The water head of a vacuum capacitor plugs into the copper upper terminal and must come off at a bench with ordinary tools; this part keeps it down, whichever way its hose unions point. Above the terminal face, the head's round neck is 54.95 mm across and carries a snap ring, 58.4 mm outside, from 1.0 to 2.5 mm; at 16 mm the neck becomes a hexagon 60 mm across flats, and the terminal offers twenty M4 threads, 10 mm deep and evenly spaced on a 70 mm circle, inside the strap's screws on 122 mm. With the drive removed, water at 3 bar proof lifts the head by 0.3 × π/4 × (55² − 28²) = 530 N; surroundings are 5 to 80 °C, and 300 sets a year need one each.

A flat ring pressing on the snap ring holds the head without any thread on the neck. I turn it from brass and silver it.

- **Bore:** 55.2 mm slides over the neck before the snap ring goes on, which then keeps the two together.
- **Recess:** 59 mm across and 2.3 mm deep, it bears on the snap ring while the underside stays 0.2 mm above the terminal. Without that gap the ring could land on the copper first and leave the head loose. The recess wall also keeps the snap ring from spreading out of its groove.
- **Holes:** four 4.5 mm holes at 90° match the twenty threads in steps of 18°, so the ring follows the head within 9° and a straight key passes the flats. Each screw takes 530 / 4 = 133 N.
- **Outside:** 77 mm ends level with the 7 mm screw heads on the 70 mm circle.
- **Thickness:** 6 mm leaves 3.7 mm over the recess.

CAD program (OpenSCAD, mm):

```openscad
// Hold-down ring. z = 0 is its underside, 0.2 mm above the terminal face.
// PLUG_H and NECK_SNAP count from the neck's lower end, 10 mm below that face.

$fn = 192;

FINE_BREAK = 0.3;
SNAP_T = 1.5;
PLUG_H = 10;
NECK_SNAP = 11;
HOLD_D = 77;
HOLD_PCD = 70;
HOLD_BORE = 55.2;
HOLD_H = 6;
HOLD_HOLE = 4.5;
HOLD_SCREWS = 4;
HOLD_GAP = 0.2;  // the ring bears on the snap ring alone, its screws at 1 N m
HOLD_RECESS = 59;
HOLD_RECESS_H = NECK_SNAP + SNAP_T - PLUG_H - HOLD_GAP;
eps = 0.01;

// Half section of the ring: recess below, outer rims and top of the bore chamfered.
module section() {
    polygon([
        [HOLD_RECESS / 2, 0],
        [HOLD_D / 2 - FINE_BREAK, 0],
        [HOLD_D / 2, FINE_BREAK],
        [HOLD_D / 2, HOLD_H - FINE_BREAK],
        [HOLD_D / 2 - FINE_BREAK, HOLD_H],
        [HOLD_BORE / 2 + FINE_BREAK, HOLD_H],
        [HOLD_BORE / 2, HOLD_H - FINE_BREAK],
        [HOLD_BORE / 2, HOLD_RECESS_H],
        [HOLD_RECESS / 2, HOLD_RECESS_H]
    ]);
}

// Places the children evenly on a pitch circle.
module pattern(pcd, count, start = 0) {
    for (i = [0 : count - 1])
        rotate([0, 0, start + i * 360 / count])
            translate([pcd / 2, 0, 0])
                children();
}

difference() {
    rotate_extrude() section();
    pattern(HOLD_PCD, HOLD_SCREWS)
        translate([0, 0, -eps])
            cylinder(d = HOLD_HOLE, h = HOLD_H + 2 * eps);
}
```
